- Stands on a drone's radio deck and carries a tilting antenna on the right and a receiver cradle on the left.
- Datum: deck surface midway between the feet; x right, y to the nose, z up.
- Deck holes, 3.4 mm: (±32, ±3.5), screws from below.
- Antenna: bears on a face at x = 44 through a rubber washer, 12 mm across and 0.8 mm thick when squeezed. It turns about an M4 thumb screw along x at y = 0, z = 50, from 10° down to 90° up, and must stop there.
- It has two opposite lugs, each 45° of a ring of 13.2 to 22 mm diameter, entering 3 mm past the face. When level, one is centred 40° below the forward direction.
- The antenna weighs 100 g, 40 mm outboard: 0.9 N m in a hard landing.
- Cradle: a tab rests at z = 66, with screws at (-59, -2) and (-59, 7); its body starts at y = 12.5.
- 300 a year, outdoors.

Both loads hang outside the feet, so the posts lean outwards from x = ±32 and a 7 mm bar joins them at the top. Powder-printed PA12 makes posts, boss and stop pockets in one piece without supports.

The posts are 8 mm thick and 14 mm wide. In a hard landing the antenna's 22 N acts 52 mm outside the right foot. That 1.1 N m on the post's section (149 mm³) gives about 8 MPa, little for PA12.

The pivot boss is 22 mm across with a 4.5 mm bore. Two curved pockets in its face take the antenna's lugs. Each spans 145 degrees, and less the 45 degree lug that leaves exactly 100 degrees of travel. They are 3.3 mm deep, so the lugs don't bottom and the face does the clamping; 4.7 mm of nylon remains behind.

A pad at the left end carries the cradle's tab and stops at its body. The foot and cradle screws cut their own threads in 2.3 mm pilots. The bar is bowed 5 mm in plan.

CAD program (build123d, mm):

```python
"""Bridge. Its origin lies on the deck, on the centre line between its feet."""

from build123d import *

BASE = (Align.CENTER, Align.CENTER, Align.MIN)
HUNG = (Align.CENTER, Align.CENTER, Align.MAX)
M4_CLEAR = 4.5
PILOT_29 = 2.3
ARM_T = 8
PLATE_T = 3
STANDOFF_L = 30
LEG_H = 125
ARM_Z = LEG_H
MAIN_Z = ARM_Z + ARM_T
BAY_Z = MAIN_Z + PLATE_T
TOP_Z = BAY_Z + STANDOFF_L
ROOF_Z = TOP_Z + PLATE_T
TRAY_GAP = 10
TRAY_Z = ROOF_Z + TRAY_GAP
DECK_Z = TRAY_Z + PLATE_T
BRIDGE_Y, BRIDGE_W, BRIDGE_H, BAR_T, BRIDGE_BOW = 18, 14, 66, 7, 5
BRIDGE_LEFT, BRIDGE_RIGHT, BRIDGE_POST_T, BRIDGE_FOOT_X = -65, 44, 8, 32
BRIDGE_SCREWS = [(sx * BRIDGE_FOOT_X, BRIDGE_Y + dy) for sx in (-1, 1) for dy in (-3.5, 3.5)]
CRADLE = (38, 27, 15)
CRADLE_AT = (-56, 44)
CRADLE_SCREWS = [(-59, 16), (-59, 25)]
TILT_Z = 232
TILT_RANGE = (-10, 90)
TILT_BOSS_D = 22
LUG_BORE = 13.2
LUG_ARC = 45
LUG_DEPTH = 3
LUG_PLAY = 0.3


def sectors(bore, outside, middle, arc):
    """Two opposite pieces of a ring."""
    with BuildSketch() as plan:
        with BuildLine():
            inner, outer = (CenterArc((0, 0), d / 2, middle - arc / 2, arc) for d in (bore, outside))
            Line(inner @ 0, outer @ 0)
            Line(inner @ 1, outer @ 1)
        add(make_face().rotate(Axis.Z, 180))
    return plan.sketch


t, foot, under = BRIDGE_POST_T, BRIDGE_FOOT_X, BRIDGE_H - BAR_T
pivot, inner = TILT_Z - DECK_Z, BRIDGE_RIGHT - BRIDGE_POST_T
knee, ankle = pivot - TILT_BOSS_D / 2, 11
shoulder = BRIDGE_LEFT + 3
with BuildPart() as bridge:
    with BuildSketch(Plane.XZ):
        Polygon((foot - t / 2, 0), (foot + t / 2, 0), (foot + t / 2, ankle), (BRIDGE_RIGHT, knee), (BRIDGE_RIGHT, BRIDGE_H), (inner, BRIDGE_H), (inner, knee), (foot - t / 2, ankle), align=None)
        Polygon((-foot - t / 2, 0), (t / 2 - foot, 0), (t / 2 - foot, ankle), (shoulder + t, under), (shoulder, under), (-foot - t / 2, ankle), align=None)
    extrude(amount=BRIDGE_W / 2, both=True)
    with BuildSketch(Plane.XY.offset(under)):
        with BuildLine():
            ends, middle = (shoulder + t, inner), (shoulder + t + inner) / 2
            front, rear = (ThreePointArc((ends[0], y), (middle, y - BRIDGE_BOW), (ends[1], y)) for y in (BRIDGE_W / 2, -BRIDGE_W / 2))
            Line(front @ 0, rear @ 0)
            Line(front @ 1, rear @ 1)
        make_face()
        with Locations((BRIDGE_LEFT, -BRIDGE_W / 2)):
            Rectangle(shoulder + t - BRIDGE_LEFT, CRADLE_AT[1] - CRADLE[1] / 2 - BRIDGE_Y + BRIDGE_W / 2, align=(Align.MIN, Align.MIN))  # pad for the cradle
    extrude(amount=BAR_T)
    with BuildSketch(Plane.YZ.offset(BRIDGE_RIGHT)):
        with Locations((0, pivot)):
            Circle(TILT_BOSS_D / 2)
    extrude(amount=-t)
    with BuildSketch(Plane.YZ.offset(BRIDGE_RIGHT)):
        with Locations((0, pivot)):
            add(sectors(LUG_BORE - 2 * LUG_PLAY, TILT_BOSS_D + 2 * LUG_PLAY, 0, LUG_ARC + TILT_RANGE[1] - TILT_RANGE[0]))  # the antenna's lugs run here
    extrude(amount=-LUG_DEPTH - LUG_PLAY, mode=Mode.SUBTRACT)
    with Locations(Location((BRIDGE_RIGHT, 0, pivot), (0, 90, 0))):
        Cylinder(M4_CLEAR / 2, t, align=HUNG, mode=Mode.SUBTRACT)
    with Locations(*[(x, y - BRIDGE_Y) for x, y in BRIDGE_SCREWS]):
        Cylinder(PILOT_29 / 2, 9, align=BASE, mode=Mode.SUBTRACT)
    with Locations(*[(x, y - BRIDGE_Y, BRIDGE_H) for x, y in CRADLE_SCREWS]):
        Cylinder(PILOT_29 / 2, BAR_T + 0.5, align=HUNG, mode=Mode.SUBTRACT)

result = bridge.part
```
